Roof of a pocket quadcopter. Datum: floor z = 0, centreline x = 0, nose toward −y.
- Meets the lower shell at z = 18, on an outline from y = −37.1 to 39.0 and up to 32.4 mm wide.
- Four arms turn about vertical 3.4 mm posts at (±19.5, −23.9) and (±18.4, 25.6). The posts end in cones from z = 20.5 to 21.0 and take 1.4 mm screws from above.
- Arm eyes fill z = 14.0 to 20.4, radius 2.8 mm, with ridges to 3.38 mm at their foot. Each arm must hold open and folded; an open one releases at 20 to 30 mN·m.
- Beams 6.6 mm wide stop 11° ahead of square in front and 27.5° behind it at the rear, under 10 N at 19 mm.
- A switch plunger at (0, 0.6), top z = 23.1, needs 0.2 mm of finger travel.
- Two 3 mm lamps lie on the seam at x = ±12.7, facing forward.
- Folded blades lie as low as z = 28.4 beyond x = ±5.
- Folded motor pods, 9.6 mm across and up to z = 26.3, stand at (±21.1, −5.3) and (±20.2, 6.7).
- Two trims are glued on the shoulders at z = 22.5, with 1.2 mm pegs, 0.9 mm long, at (±12.0, 16.5) and (±11.6, 29.8).
- A 5 mm cube of foam, stuck under the roof at (7.1, 3.8), covers the barometer from z = 21.2 to 26.2.
- 200,000 a year.

The shell has to be roof, upper hinge half, arm detent and button, so I mould all four in one piece of ABS. The side walls are 1.05 mm thick. The cavity forms the outside and the core the inside.

Each lug has a conical seat for the post, which sets the hinge gap. The screw passes a 1.6 mm hole and bears 1.2 mm above the slot. The slot's end copies the beam's flank and stops the open arm.

Beside each pivot a finger about 7 mm long hangs from the roof to z = 14.1. Its width grows from 1.85 mm at the tip to 5.7 mm near the root, which spreads the bending. Its inner face is 2.92 mm from the pivot, so a 3.38 mm ridge must lift it 0.46 mm.

The button is a triangular tongue cut free by a 0.6 mm slot and thinned to 0.95 mm at its root. Its post stops 0.1 mm above the plunger. Half-round seats at the seam close over the lamps.

The part in CadQuery (millimetres):

```python
"""Upper shell."""

import math
import cadquery as cq

ARC = "arc"  # marks a point as the middle of an arc between its neighbours
WALL = 1.0
GAP = 0.1
BLEND = 0.35
DRAFT = 1.5
FINE_DRAFT = 0.6
SEAM = 18.0  # where the shells meet; the beams are widest there too
CLEAR = 1.6
PLAN = [(0, -37.1, ARC), (8.8, -35.6), (12.2, -32.4, ARC), (16.2, -30.3), (15.6, 0, ARC), (14.0, 31.8), (5.8, 39.0)]
HOOD = [(-38, 26.1, 8.6, 26.0, 22.7, 1.1, 1.1), (-28, 27.4, 9.7, 26.7, 22.9, 1.9, 1.6), (-17, 28.4, 11.2, 27.2, 22.9, 1.8, 1.3), (-6, 28.6, 12.6, 26.7, 22.3, 1.7, 1.1)]
HOOD_SHOULDER, UPPER_WALL = 17.0, 1.05
HOOD_END = [(0, -40), (18, -40), (18, -9.4), (12.6, -9.0), (10.5, -6.8)]
RECESS = [(0, -29.7, ARC), (5.9, -28.9), (6.9, -28.3, ARC), (7.5, -27.2), (8.8, -17.0, ARC), (10.3, -5.5)]
SPINE = [(-31, 26.2, 7.6, 9.6), (-17, 27.7, 8.2, 10.8), (-1, 28.4, 8.3, 11.1), (12, 27.9, 8.0, 10.4), (25, 26.8, 7.7, 9.7), (39.5, 24.9, 7.6, 9.6)]
CROWN, SPINE_STEPS, ROOF, ROOF_CHAMFER = 0.2, [(1.2, 0.5), (0.25, 1.7), (0, 1.75)], 1.15, (1.0, 0.9)
SPINE_TAIL = [(0, -33), (13, -33), (13, 25.4), (9.7, 31.8), (5.6, 39.7)]
TAIL_CHAMFER = [(9.6, 31.8, 24.3), (6.55, 36.6, 25.15), (8.5, 31.4, 25.6)]  # three points of its face
TAIL_NOTCH, TAIL_NOTCH_Z, NOTCH_LEAN = [(0, 33.3), (4.75, 33.3), (8.1, 39.5)], (24.8, 23.75), 20.0
CROSS_GROOVE = [(0, 24.9), (6.6, 24.9), (8.3, 24.4, ARC), (9.9, 22.9), (9.9, 23.7), (8.5, 25.0, ARC), (6.6, 25.5)]
GROOVE_DEPTH, GROOVE_WIDTH = 0.6, 0.9
TRIANGLES = [(5.9, 12.4, 3.8), (12.5, 17.8, 3.2)]  # y of the sharp apex, y of the base, half width
BUTTON, BUTTON_SLOT, BUTTON_BRIDGE = (-2.4, 5.3, 4.5), 0.6, 3.0
BUTTON_POST, BUTTON_HINGE = 1.8, 0.95  # the post's diameter and the roof's thickness at the tongue's root
SHOULDER = 22.5  # seat of the trims
SCOOP, SCOOP_Z = [(12.9, -8.9), (19, -9.3), (19, 20.8), (12.6, 11.9)], 20.5  # room for the folded pods
TRIM = [(11.3, -7.3), (12.6, -8.6), (12.8, -8.6), (12.6, 12.0), (14.7, 15.0), (13.9, 31.7), (7.6, 37.0), (7.4, 36.7), (10.0, 31.8), (10.0, 24.5), (10.7, 12.0), (11.3, -0.5)]
TRIM_PEGS, PEG = [(12.0, 16.5), (11.6, 29.8)], 1.2
LAMP_X, LAMP_BOSS, LAMP_FACE, LAMP_FLANGE_Y, LAMP_BACK = 12.7, 5.2, -34.9, -30.3, -29.0
FRONT = dict(at=(19.5, -23.9), length=18.7, folded=85.0, open=-11.0, wall=15.7, sill=14.3, tail=-16.1)
REAR = dict(at=(18.4, 25.6), length=19.0, folded=-84.5, open=27.5, wall=13.8, sill=13.6, tail=17.7)
LUG_R, LUG_Z, LUG_SLOT, LUG_CHAMFER = 4.8, (13.0, 22.9), (14.7, 20.5), 0.7
SCREW_SEAT, SCREW_WELL = 21.7, 3.3
POST = 3.4
POST_CONE = (0.3, 0.5)
EYE_WELL = (7.3, 13.95)
FINGER = [(14.1, 2.92, 3.98, 1.1, 0.75), (15.3, 2.92, 3.99, 1.15, 0.8), (17.0, 2.92, 4.0, 1.6, 2.0), (20.7, 2.9, 4.1, 1.8, 3.9), (21.3, 2.82, 4.25, 1.9, 4.2), (21.6, 2.6, 4.5, 2.05, 4.4)]
FINGER_BEVEL = 0.55
FINGER_HEEL = (0.18, 0.7)
HOLD_FLANK = 45.0
ENTRY_FLANK = 35.0
BEAM = [(0.8, 2.45), (2.3, 3.3), (17.5, 3.6)]
BEAM_Z = (15.2, 20.0)
BEAM_PAD = 1.8
BAROMETER_FOAM = (5.0, 5.0, 0.8, 5.0)
PCB = 0.8
BOARD_Z = 20.4
SWITCH_AT = (0, 0.6)
SWITCH_HEIGHT = 1.9
BAROMETER_AT = (7.1, 3.8)
BOARD_TOP = BOARD_Z + PCB


def tan(degrees):
    return math.tan(math.radians(degrees))


def polar(r, degrees, about=(0, 0)):
    return about[0] + r * math.cos(math.radians(degrees)), about[1] + r * math.sin(math.radians(degrees))


def both(half):
    """A whole outline from its left half."""
    ends = [p for p in half if p[0] or len(p) > 2]
    return ends + [(-p[0], *p[1:]) for p in reversed(half) if p[0]]


def shifted(points, inset):
    """The outline's points, moved inward."""
    corners = [cq.Vector(p[0], p[1], 0) for p in points]
    hand = math.copysign(1, sum(a.cross(b).z for a, b in zip(corners, corners[1:] + corners[:1])))
    out = []
    for k, p in enumerate(corners):
        a, b = (cq.Vector(0, 0, hand).cross(d).normalized() for d in (p - corners[k - 1], corners[(k + 1) % len(corners)] - p))
        q = p + (a + b) * (inset / (1 + a.dot(b)))
        out.append((q.x, q.y, *points[k][2:]))
    return out


def outline(points, plane, inset=0.0):
    """A closed wire of lines and arcs through the points."""
    points = shifted(points, inset)
    if len(points[0]) > 2:
        points = points[1:] + points[:1]
    sketch, middle = plane.moveTo(*points[0]), None
    for x, y, *arc in points[1:] + points[:1]:
        if arc:
            middle = (x, y)
        elif middle:
            sketch, middle = sketch.threePointArc(middle, (x, y)), None
        else:
            sketch = sketch.lineTo(x, y)
    return sketch.close()


def level(z):
    return cq.Workplane("XY", origin=(0, 0, z))


def station(y):
    """The plane across the body at y, with sketch axes x and z."""
    return cq.Workplane("XZ", origin=(0, y, 0))


def beyond(plane):
    """All the space on the plane's upper side."""
    return plane.box(200, 200, 200, centered=(True, True, False))


def lofted(outlines, ruled=True):
    return cq.Workplane(obj=cq.Solid.makeLoft([o.val() for o in outlines], ruled))


def drafted(points, z0, z1, draft=DRAFT, inset=0.0):
    """A prism that narrows from z0 to z1."""
    return lofted([outline(points, level(z0), inset), outline(points, level(z1), inset + abs(z1 - z0) * tan(draft))])


def oblong(x0, x1, y0, y1):
    return [(x0, y0), (x1, y0), (x1, y1), (x0, y1)]


def block(x0, x1, y0, y1, z0, z1, draft=0.0):
    return drafted(oblong(x0, x1, y0, y1), z0, z1, draft)


def turned(profile, at=(0, 0)):
    """A body of revolution about a vertical axis, from points of radius and height."""
    return outline(profile, station(0)).revolve(360, (0, 0), (0, 1)).translate((*at, 0))


def pin(at, d, z0, z1, draft=0.0):
    """A round boss or hole that narrows from z0 to z1."""
    return turned([(0, z0), (d / 2, z0), (d / 2 - abs(z1 - z0) * tan(draft), z1), (0, z1)], at)


def pair(shape):
    """The shape and its mirror image on the right side."""
    return shape.mirror("YZ", union=True)


def swept(sections):
    """A smooth body through left half sections, each given with its y."""
    return lofted([outline(both(half), station(y)) for y, half in sections], ruled=False)


def spine(wall=0.0, sunk=0.0):
    """The raised back; with a wall, the room under it."""
    roof, sections = wall * ROOF + sunk, []
    for y, z, crease, edge in SPINE:
        top = z - roof
        if wall:
            steps = [(edge - wall - ROOF_CHAMFER[0], top - 2 * CROWN), (edge - wall, top - 2 * CROWN - ROOF_CHAMFER[1])]
        else:
            steps = [(crease, top - CROWN), *((edge - inset, top - drop) for inset, drop in SPINE_STEPS)]
        sections.append((y, [(0, top, ARC), *steps, (edge - wall + 0.15, 19)]))
    return swept(sections)


def is_blended(edge):
    """Whether the edge is on the nose, a shoulder or a crease of the hood."""
    p, length = edge.positionAt(0.5), edge.Length()
    nose = p.y < RECESS[0][1] - 0.2 and p.z > SEAM + GAP
    shoulder = abs(p.x) > 15.5 and p.z > SHOULDER + GAP and length > 10
    crease = 9.5 < abs(p.x) < 11.5 and p.z > 26 and -26 < p.y < -18 and length > 20
    return nose or shoulder or crease


def upper_skin(wall=0.0):
    """The body above the seam; with a wall, the room inside it."""
    foot = SEAM - bool(wall)
    plan = drafted(both(PLAN), foot, 30, inset=wall - (SEAM - foot) * tan(DRAFT))

    hood = swept([(y, [(0, z - wall * roof, ARC), (x + wall * (eave - 1.35), crease - wall * eave), (HOOD_SHOULDER, shoulder - 1.3 * wall), (HOOD_SHOULDER, 19)]) for y, z, x, crease, shoulder, roof, eave in HOOD])
    hood = hood.intersect(drafted(both(HOOD_END), 18.5, 30, inset=wall))
    if not wall:
        hood = hood.cut(drafted(both(RECESS), 30, 23.5, inset=-0.1))

    back = spine(wall).intersect(drafted(both(SPINE_TAIL), 18.5, 30, inset=wall - 0.15))
    if wall:
        back = back.cut(beyond(station(-11.5)))
    # The spine's chamfer runs on round the tail's corners
    a, b, c = (cq.Vector(*p) for p in TAIL_CHAMFER)
    normal = (b - a).cross(c - a).normalized()
    corner = beyond(cq.Workplane(cq.Plane(a - normal * wall, b - a, normal)))
    back = back.cut(corner).cut(corner.mirror("YZ"))
    notch = drafted(both(TAIL_NOTCH), 26.4, 22, draft=NOTCH_LEAN, inset=-wall - 0.25)
    (y0, y1), (z0, z1) = (TAIL_NOTCH[0][1], TAIL_NOTCH[-1][1]), TAIL_NOTCH_Z
    floor = cq.Plane((0, y0, z0 - wall), (1, 0, 0), (0, z0 - z1, y1 - y0))
    back = back.cut(notch.intersect(beyond(cq.Workplane(floor))))

    skin = (
        block(-20, 20, -40, 40, foot - 1, SHOULDER - wall * ROOF)
        .cut(pair(drafted(SCOOP, 23, SCOOP_Z - wall, inset=-wall)))
        .union(hood)
        .union(back)
        .intersect(plan)
    )
    if not wall:
        skin = skin.edges().filter(is_blended).fillet(BLEND)
    return skin


def opening_way(hinge):
    return math.copysign(1, hinge["open"] - hinge["folded"])


def on_hinge(shape, hinge, heading):
    return shape.rotate((0, 0, 0), (0, 0, 1), heading).translate((*hinge["at"], 0))


def lug(hinge, z, chamfer):
    """Half a teardrop lug, from the seam to z."""
    at, way = hinge["at"], -opening_way(hinge)
    tail = (hinge["wall"], hinge["tail"])
    reach = math.dist(at, tail)
    touch = math.degrees(math.atan2(tail[1] - at[1], tail[0] - at[0]) - way * math.acos(LUG_R / reach))
    root = polar(LUG_R, -way * 122, at)
    points = [tail, polar(LUG_R, touch, at), (*polar(LUG_R, -way * 30, at), ARC), root, (hinge["wall"], root[1] + way * (root[0] - hinge["wall"]) * tan(32))]
    lean = abs(z - SEAM) * tan(FINE_DRAFT)
    top = [(hinge["wall"], p[1]) if q[0] == hinge["wall"] else p for p, q in zip(shifted(points, lean + 0.6 * chamfer), points)]
    return lofted([outline(points, level(SEAM)), outline(points, level(z - chamfer), lean), outline(top, level(z))])


def beam_section(half):
    """Half of the beam's section, y and z."""
    return [(0.5, BEAM_Z[1]), (half - 0.4, SEAM + 0.6), (half, SEAM, ARC), (half - 0.12, SEAM - 0.6), (half - 0.9, BEAM_Z[0])]


def swing(hinge):
    """The slot in which the arm swings. Its end has the beam's shape and is the open stop."""
    way, half = opening_way(hinge), BEAM[1][1] + 0.03
    end = [(BEAM_PAD + 0.2, LUG_SLOT[1]), *beam_section(half)[1:4], (half - 1.05, LUG_SLOT[0]), (-11, LUG_SLOT[0]), (-11, LUG_SLOT[1])]
    slot = outline([(way * p[0], *p[1:]) for p in end], cq.Workplane("YZ")).extrude(8)
    slot = slot.union(block(-9, 0.5, 0, -11 * way, *LUG_SLOT))
    for z in LUG_SLOT:
        slot = slot.union(pin((0, 0), EYE_WELL[0] + GAP / 2, SEAM, z, FINE_DRAFT))
    return on_hinge(slot, hinge, hinge["open"]).intersect(block(hinge["wall"] - 0.2, 40, -45, 45, 10, 25))


def doorway(hinge, inner, z0, z1):
    """The opening in the side wall for the detent finger and the motor leads."""
    y, way = hinge["at"][1], -opening_way(hinge)
    return drafted(oblong(inner, hinge["at"][0] - 1.9, y - way * 2.4, y + way * 5.7), z0, z1, FINE_DRAFT)


def finger_pocket(hinge):
    way, (z, _, _, wall, beam) = opening_way(hinge), FINGER[-1]
    return on_hinge(block(2.2, 5.5, -way * (wall + 0.45), way * (beam + 0.5), SEAM - 1, z, FINE_DRAFT), hinge, 180)


def detent_finger(hinge):
    """It stands between the pivot and the body. Its steep flank holds the arm open; the gentle one lets it in."""
    way, sections = opening_way(hinge), []
    hold, entry = FINGER_BEVEL / tan(HOLD_FLANK), FINGER_BEVEL / tan(ENTRY_FLANK)
    for z, inner, outer, wall, beam in FINGER:
        heel = FINGER_HEEL[0] * (z - EYE_WELL[1]) / (LUG_SLOT[1] - EYE_WELL[1])
        section = [(inner, entry - wall), (inner + FINGER_BEVEL, -wall), (outer - heel, -wall), (outer, FINGER_HEEL[1] - wall), (outer, beam), (inner + FINGER_BEVEL, beam), (inner, beam - hold)]
        sections.append(outline([(x, way * y) for x, y in section], level(z)))
    return on_hinge(lofted(sections), hinge, 180)


def post_cone(at, play=0.0):
    (taper, height), r, z = POST_CONE, POST / 2 - 0.05 + play, LUG_SLOT[1]
    return turned([(0, z), (r, z), (r - taper, z + height), (0, z + height)], at)


def along_lamp(profile):
    """A body of revolution about the left lamp's axis, from points of radius and y."""
    return outline(profile, cq.Workplane("XY", origin=(LAMP_X, 0, SEAM))).revolve(360, (0, 0), (0, 1))


def lamp_boss():
    r = LAMP_BOSS / 2
    return along_lamp([(0, LAMP_FACE), (r - 0.7, LAMP_FACE), (r, LAMP_FACE + 0.7), (r, LAMP_BACK - 0.9), (0, LAMP_BACK - 0.9)])


def lamp_seat():
    """Room for a 3 mm LED, its flange and its legs."""
    y = LAMP_FLANGE_Y
    body = along_lamp([(0, -37), (1.55, -37), (1.55, y - 1.05), (1.95, y - 1.05), (1.95, y + 0.05), (0, y + 0.05)])
    return [body, block(LAMP_X - 1.6, LAMP_X + 1.6, y, LAMP_BACK + 1.6, SEAM - 0.4, SEAM + 0.4)]


def lamp_corner(z0, z1):
    """The corner of the room that stays solid round the lamp's flange."""
    return drafted(oblong(LAMP_X - 2.7, 20, -40, LAMP_BACK), z0, z1, FINE_DRAFT)


def triangle(apex, base, half, z, inset=0.0):
    """A prism with rounded corners, from z to above the roof."""
    prism = outline([(0, apex), (half, base), (-half, base)], level(z), inset).extrude(30 - z)
    return prism.edges("|Z").fillet(max(1.1 - inset, 0.25))


def make_upper_shell():
    # The roof is thicker under its grooves
    backing = (
        outline(both([(0.8, BUTTON[1] + 0.7), (4.2, 11.0), (4.0, 18.7)]), level(24))
        .extrude(6)
        .union(block(-12, 12, CROSS_GROOVE[0][1] - 1.0, CROSS_GROOVE[-1][1] + 1.0, 23.5, 30))
        .cut(spine(sunk=GROOVE_DEPTH + WALL))
    )
    room = (
        upper_skin(UPPER_WALL)
        .cut(pair(lamp_corner(30, SEAM - 2)))
        .cut(block(-10, 10, PLAN[-1][1] - 1.4, 45, 30, SEAM - 2, DRAFT).translate((0, -0.25, 0)))
        .cut(backing)
    )
    front, rear = (lug(hinge, LUG_Z[1], LUG_CHAMFER).cut(swing(hinge)) for hinge in (FRONT, REAR))
    lugs = front.union(rear).cut(drafted(TRIM, SHOULDER, 24, 0, -GAP))

    grooves = outline(both(CROSS_GROOVE), level(24)).extrude(6)
    for size in TRIANGLES:
        grooves = grooves.union(triangle(*size, 24)).cut(triangle(*size, 24, GROOVE_WIDTH))
    grooves = grooves.cut(spine(sunk=GROOVE_DEPTH))

    slot = (
        triangle(*BUTTON, 25)
        .cut(triangle(*BUTTON, 25, BUTTON_SLOT))
        .cut(block(-BUTTON_BRIDGE / 2, BUTTON_BRIDGE / 2, BUTTON[1] - 1.5, BUTTON[1] + 1, 24, 31))
    )
    relief = block(-BUTTON[2], BUTTON[2], BUTTON[1] - 2.2, BUTTON[1] + 0.3, 25, 29, DRAFT).intersect(spine(sunk=BUTTON_HINGE))

    shell = (
        upper_skin()
        .union(pair(lamp_boss().intersect(beyond(level(SEAM)))))
        .union(pair(lugs))
        .cut(room)
        .cut(grooves)
    )
    # Power button: a tongue of the roof, thinned at its root, with a post down to the switch
    shell = shell.cut(slot).cut(relief)
    shell = shell.union(pin(SWITCH_AT, BUTTON_POST, 27.6, BOARD_TOP + SWITCH_HEIGHT + GAP, DRAFT))
    # Two ribs carry the barometer's foam
    (x, y), half = BAROMETER_AT, BAROMETER_FOAM[0] / 2
    for side in (1, -1):
        rib = x + side * (half - 0.6)
        shell = shell.union(block(rib - 0.5, rib + 0.5, y - half, y + half, 27.3, BOARD_TOP + BAROMETER_FOAM[3], DRAFT))
    for seat in lamp_seat():
        shell = shell.cut(pair(seat))
    for hinge in (FRONT, REAR):
        shell = (
            shell.cut(pair(doorway(hinge, hinge["wall"] - 1.4, SEAM - 1, LUG_SLOT[1])))
            .cut(pair(finger_pocket(hinge)))
            .union(pair(detent_finger(hinge)))
            .cut(pair(post_cone(hinge["at"], 0.02)))
            .cut(pair(pin(hinge["at"], CLEAR, SEAM, LUG_Z[1])))
            .cut(pair(pin(hinge["at"], SCREW_WELL, LUG_Z[1] + 0.2, SCREW_SEAT, 3)))
        )
    for at in TRIM_PEGS:
        shell = shell.cut(pair(pin(at, PEG + 2 * GAP, SHOULDER + 0.1, SHOULDER - ROOF - 0.2)))
    return shell


result = make_upper_shell()
```
